**Job:** carry a sensing box and a gas valve on top of a welding robot's elbow.

Positions are from the middle of the elbow's four threads, x forward and y left.
- Elbow: four M6 threads, 13 mm deep, at x = ±12.5, y = ±25. Its flat pad runs from x = −27.5 to 33 and about 54 mm to each side.
- Box, 0.95 kg: covers x = −78 to 76, y = −60 to 38, and so hides the elbow's threads. Four M4 × 10 screws come down through its 5 mm floor at x = −66.5 and 63.5, y = −50 and 28.
- Valve, 0.53 kg: covers x = 13 to 78, y = 48 to 84. It has M4 threads in its underside at x = 25.5 and 65.5, y = 74.
- The arm jolts and tilts; spatter falls on it.
- 600 a year

A flat plate does this job: laser-cut S235, painted, 170 × 156 mm, just larger than the box and valve together.

The box sits on top of the elbow screws, so these have to be countersunk. The countersink for M6 is 3.4 mm deep. A 5 mm plate keeps 1.6 mm of straight hole under it, where 4 mm would keep only 0.6. The same 5 mm gives the box's M4 screws about seven turns of thread. They end flush with the underside.

The valve can only be screwed from below. Its two 4.5 mm holes lie at y = 74, beyond the pad's edge, so the screw heads hang free. It goes on before the plate is fitted to the arm.

The part in CadQuery (millimetres):

```python
"""Valve plate. Its underside is z = 0, and the middle of the elbow's four threads is at x = 192.5, y = 0."""

import cadquery as cq

CLEAR = {4: 4.5, 6: 6.6}


def grid(us, vs):
    return [(u, v) for u in us for v in vs]


CREST_SCREWS = grid((180, 205), (-25, 25))
VALVE_PLATE_T = 5
VALVE = (238, 66)
JUNCTION_SCREWS, VALVE_SCREWS = grid((126, 256), (-50, 28)), grid((VALVE[0] - 20, VALVE[0] + 20), (VALVE[1] + 8,))

result = (
    cq.Workplane("XY")
    .box(278 - 108, 90 + 66, VALVE_PLATE_T, centered=False)
    .translate((108, -66, 0))
    .edges("|Z")
    .fillet(6)
    .faces(">Z")
    .workplane(origin=(0, 0, 0))
    # crest screws
    .pushPoints(CREST_SCREWS)
    .cskHole(CLEAR[6], 13.44, 90)
    # valve screws
    .pushPoints(VALVE_SCREWS)
    .hole(CLEAR[4])
    # box screws
    .pushPoints(JUNCTION_SCREWS)
    .hole(4)
)
```
